- The rear half of an instrument's carrying handle.
- Datum: middle of the foot plane; x right, z up. The front half meets it at y 0 and takes four 2.9 mm tapping screws, at x ±58, z 20.5 and x ±60, z 55.5.
- Under the feet, at x ±62, stand round bosses 4 mm high, 14 mm across left and 16 mm right. They must let the handle on one way only.
- A locking plate in each foot, 16 mm wide and 3 mm thick, centred at z 6.7, slides along x and holds the handle down. It needs support at x ±52 and ±72. A spring, 4 mm across and 15 mm long as fitted, presses it outward from x ±39. Its button, 18 mm wide and 12 mm high, centred at z 8.7, comes out through the leg's outer side.
- It houses a radio, 21 mm square, at x -66, z 38.5, on two screws 15 mm apart.
- The radio's contact pad, 8 mm across and 2.2 mm thick, is glued into the left foot at x -46, y 0, level with the foot plane.
- The telescope turns between the legs, within x ±33.3. A soft pad is glued round the grip.
- Load: 200 N upward at the grip, shared with the front half.
- Rain, knocks, -20 to +40 °C. 800 a year.

Metal would shade the antenna beside the leg, and knocks in the cold call for polycarbonate. Radio and locking plates have to go inside, so the handle parts down the middle into two shells.

The legs have 2.2 mm walls. The bar has 3.2 mm, with 1 mm taken off where a soft grip pad goes. Both shells together bend as a box: 200 N over about 90 mm is 4,500 N mm, or some 5 MPa.

In each foot two walls, 1.6 mm thick at their edge, have windows for the locking plate and pass its load into the leg. Where they join the shell, a 0.8 mm radius eases the stress. These walls are what a pull test must prove.

The foot openings fit their bosses with 0.25 mm all round, so the 16 mm boss can't enter the smaller one.

Screw heads sit deep in sunk bosses, on 2.5 mm of plastic. A pocket in the rim clears the other shell's gate mark.

The model, in CadQuery:

```python
"""Handle rear. Heights count from the instrument's underside, so the foot plane is at z 291.5; the shell is drawn on the front side and mirrored to the rear at the end."""

import math
import cadquery as cq

GASKET_GAP = 0.65
SEAM = 73
YOKE_TOP = 291.5
HANDLE_STUD_X = 62
CONTACT_X = -46
CONTACT_D = 8
HANDLE_BOSS_D = {-1: 14, 1: 16}   # unequal, so that the handle seats one way only
SKIN = 2.2                        # wall of the mouldings
INSIDE_R = SKIN / 2               # where two of their walls meet
RIB_R = 0.8                       # at the root of a rib
SHUT_OFF = 3                      # lean of the edges along which the halves of a mould shut on each other
COVER_X = SEAM + GASKET_GAP
GATE_RELIEF = 0.5                 # room for the vestige of the other shell's gate; the pocket is cut 0.2 deeper
LEG = ((286, 38.5, 42.5, 90, 29.5), (299, 35.6, 42.5, 88.3, 28), (312, 39.3, 46.5, 86.6, 26.4), (326, 43, 51, 84.6, 24.5),
       (345, 43.5, 52, 81.8, 22.4), (363, 43.5, 53, 79, 20.5), (381, 43.5, 54, 76, 18.5))
CREASE_X, BAR_TOP, BAR_HALF, BAR_ROWS = 67, 376, 12, ((50, 352, 3.4), (44, 357, 0.9), (39, 359, 0.1), (30, 357.6, 0), (15, 355, 0), (0, 354, 0))      # place, underside, flare
HANDLE_GATE, HANDLE_GATE_SIZE = (10, BAR_TOP - 2.3), (3, 1.6)      # on the rim of the bar's roof, right of the middle in front and left of it behind
PAD_X, PAD_TOP = 36.3, 371.4
HANDLE_SCREWS = tuple((k * x, z) for x, z in ((58, 312), (60, 347)) for k in (1, -1))
SLIDER_Z = 298.2
SLIDER_T = 3
SLIDER_W = 16
SLIDER_WALLS = (52, 72)
SLIDER_SPRING = (39, 54)
RADIO, RADIO_Y, RADIO_SCREWS = (-66, 330), 8, (-7.5, 7.5)


def block(x, y, z):
    """A box between these pairs of coordinates."""
    return cq.Solid.makeBox(*(abs(b - a) for a, b in (x, y, z)), cq.Vector(min(x), min(y), min(z)))


def post(place, length, d, draft=1.0):
    """A boss or core pin from place along its z, d across at its start and widening by the draft."""
    if draft:
        solid = cq.Solid.makeCone(d / 2, d / 2 + length * math.tan(math.radians(draft)), length)
    else:
        solid = cq.Solid.makeCylinder(d / 2, length)
    return solid.moved(place)


def drafted(place, length, width, height, corner=0.0, draft=1.0):
    """The same with a rectangular section."""
    grow = 2 * length * math.tan(math.radians(draft))
    sections = []
    for z, more in ((0, 0), (length, grow)):
        section = cq.Sketch().rect(width + more, height + more)
        if corner:
            section = section.vertices().fillet(corner + more / 2)
        sections.append(section.moved(cq.Location((0, 0, z))))
    return cq.Workplane().placeSketch(*sections).loft(ruled=True).val().moved(place)


def rounded(outline, r, chosen):
    """A flat outline with radius r at the chosen corners."""
    face = cq.Face.makeFromWires(outline)
    return face.fillet2D(r, [v for v in face.Vertices() if chosen(v)]).outerWire()


def leg_section(z, inner, facet, outer, depth, inset):
    back = 1 if inset else 0
    points = [(inner + inset, back), (inner + 0.6 + inset, -0.42 * depth + inset / 4), (facet + 0.7 * inset, inset - depth),
              (CREASE_X, inset - depth), (outer - 0.8 - inset, 3 + inset - depth), (outer - inset, back)]
    outline = cq.Wire.makePolygon([cq.Vector(x, y, z) for x, y in points], close=True)
    return rounded(outline, max(2.5 - inset / 2, 0.6), lambda v: v.Y < -1)


def leg_ends(y, inset):
    """A leg's foot and crowned top, seen from the front at y; both draw in away from the parting."""
    low, drop = YOKE_TOP + inset - y / 100, inset - y / 16
    outline = (
        cq.Workplane("XZ", origin=(0, y, 0))
        .spline([(x, z - drop) for x, z in ((30, 374.5), (43, 376.7), (55, 379.2), (67, 377.5), (95, 367))])
        .lineTo(95, low - 3.6)
        .lineTo(COVER_X, low)
        .lineTo(30, low)
        .close()
        .val()
    )
    if inset:
        outline = rounded(outline, 20, lambda v: abs(v.X - COVER_X) < 1)
    return outline


def leg_body(inset=0.0):
    leg = cq.Solid.makeLoft([leg_section(*row, inset) for row in LEG]).clean()
    ends = cq.Solid.makeLoft([leg_ends(y, inset) for y in (2, -34)], True).clean()
    return leg.intersect(ends).clean()


def leg_room():
    """The room in a leg, less the two walls that guide the lock slider, with round corners at its floor, its roof and those walls."""
    room = leg_body(SKIN)
    ends = [f for f in room.Faces() if abs(f.normalAt().z) > 0.8]
    edges = [e for f in ends for e in f.Edges()]
    rims = [e for e in edges if e.Center().y < 0 and sum(e.isSame(other) for other in edges) == 1]
    room = room.fillet(INSIDE_R, rims)
    room = room.cut(*[drafted(frontward(x, 2, 296), 34, 1.6, 16, draft=0.55) for x in SLIDER_WALLS]).clean()

    def at_root(c):
        # the walls' free upper edges, at z 304, stay sharp
        near = any(abs(c.x - x) < 1.5 for x in SLIDER_WALLS)
        return near and c.y < 0 and c.z < 305 and (c.z < 303 or c.y < -20)

    return room.fillet(RIB_R, [e for e in room.Edges() if at_root(e.Center())])


def bar_body(inset=0.0):
    sections = []
    for x, low, flare in (*[(-x, *rest) for x, *rest in BAR_ROWS], *BAR_ROWS[-2::-1]):
        back, top, foot = (inset > 0) * 1.0, BAR_TOP - inset, low + inset
        points = [(back, top), (inset - BAR_HALF - flare, top - 0.7), (inset - BAR_HALF - flare + 1, foot + 0.9), (back, foot)]
        outline = cq.Wire.makePolygon([cq.Vector(x, y, z) for y, z in points], close=True)
        sections.append(rounded(outline, 5.5 - inset, lambda v: v.Y < -1))
    return cq.Solid.makeLoft(sections).clean()


def both_legs(leg):
    return [leg, leg.mirror("YZ")]


def pad_field():
    half = [(PAD_X - 2.3, 350), (PAD_X - 2.3, 360.5), (PAD_X, 363.6), (PAD_X, PAD_TOP)]
    return (
        cq.Workplane("XZ", origin=(0, 2, 0))
        .polyline([*half, *[(-x, z) for x, z in half[::-1]]])
        .close()
        .extrude(20)
        .edges("|Y")
        .filter(lambda e: e.Center().z > 362)
        .fillet(5)
        .val()
    )


def frontward(x, y, z):
    """A place on a handle shell, with its z away from the parting and its y up."""
    return cq.Location((x, y, z), (1, 0, 0), 90)


def spring_pads():
    """A pad at the inner side of each foot seats the lock slider's spring."""
    return [drafted(frontward(side * (SLIDER_SPRING[0] - 1.5), 2, SLIDER_Z), 27, 6.6, 6.6, draft=0.55) for side in (1, -1)]


def lock_openings():
    cuts = [cq.Solid.makeCylinder(CONTACT_D / 2 + 0.05, 4.2, cq.Vector(CONTACT_X, 0, YOKE_TOP - 1))]
    for side in (1, -1):
        cuts.append(block((side * (SLIDER_WALLS[0] - 2), side * (SLIDER_WALLS[1] + 2)), (1, -SLIDER_W / 2 - 0.25), (SLIDER_Z - SLIDER_T / 2 - 0.05, SLIDER_Z + SLIDER_T / 2 + 0.25)))
        cuts.append(drafted(frontward(side * 88, 1, SLIDER_Z + 2), 10.3, 12, 13.7, draft=-SHUT_OFF))
        cuts.append(cq.Solid.makeCylinder(HANDLE_BOSS_D[side] / 2 + 0.25, 4.2, cq.Vector(side * HANDLE_STUD_X, 0, YOKE_TOP - 1)))
    return cuts


def gate_pocket(side):
    """In the rim of one shell, for the vestige of the other's gate."""
    (x, z), (width, height) = HANDLE_GATE, HANDLE_GATE_SIZE
    return drafted(frontward(side * x, 0, z - 0.5), GATE_RELIEF + 0.2, width + 2, height + 2, 0.5, -10)


def handle_shell(solid_inside, sunk_outside):
    """A shell with the bosses and pads that stand in its room, and the recesses in its outside."""
    room = bar_body(SKIN + 1).fuse(*both_legs(leg_room())).clean()
    room = room.cut(*spring_pads(), *solid_inside).clean()
    shell = bar_body().fuse(*both_legs(leg_body())).clean()
    shell = shell.cut(room).clean()
    shell = shell.cut(pad_field().cut(bar_body(1)), *lock_openings(), *sunk_outside).clean()
    for side in (1, -1):      # half a pocket for the spring
        pocket = cq.Solid.makeCylinder(SLIDER_COIL[1] / 2 + 0.2, SLIDER_COIL[4], cq.Vector(side * SLIDER_SPRING[0], 0, SLIDER_Z), cq.Vector(side, 0, 0))
        shell = shell.cut(pocket).clean()
    return shell.cut(block((-100, 100), (0, 5), (280, 390))).clean()


HANDLE_SCREW_Y = 2.5
SLIDER_COIL = (0.45, 4, 12, 18, SLIDER_SPRING[1] - SLIDER_SPRING[0])

radio = [(RADIO[0] + x, RADIO[1]) for x in RADIO_SCREWS]
inside = [*[post(frontward(x, 2, z), 32, 9, 0.6) for x, z in HANDLE_SCREWS], *[post(frontward(x, -RADIO_Y, z), 20, 4.6, 0.6) for x, z in radio]]
outside = [*[hole for x, z in HANDLE_SCREWS for hole in (post(frontward(x, -HANDLE_SCREW_Y, z), 30, 5.9, 0.6), post(frontward(x, 1, z), 5, 3.2, 0))], *[post(frontward(x, -RADIO_Y, z), 12, 1.85, -0.5) for x, z in radio]]

result = cq.Workplane(obj=handle_shell(inside, [*outside, gate_pocket(1)])).mirror("XZ")
```
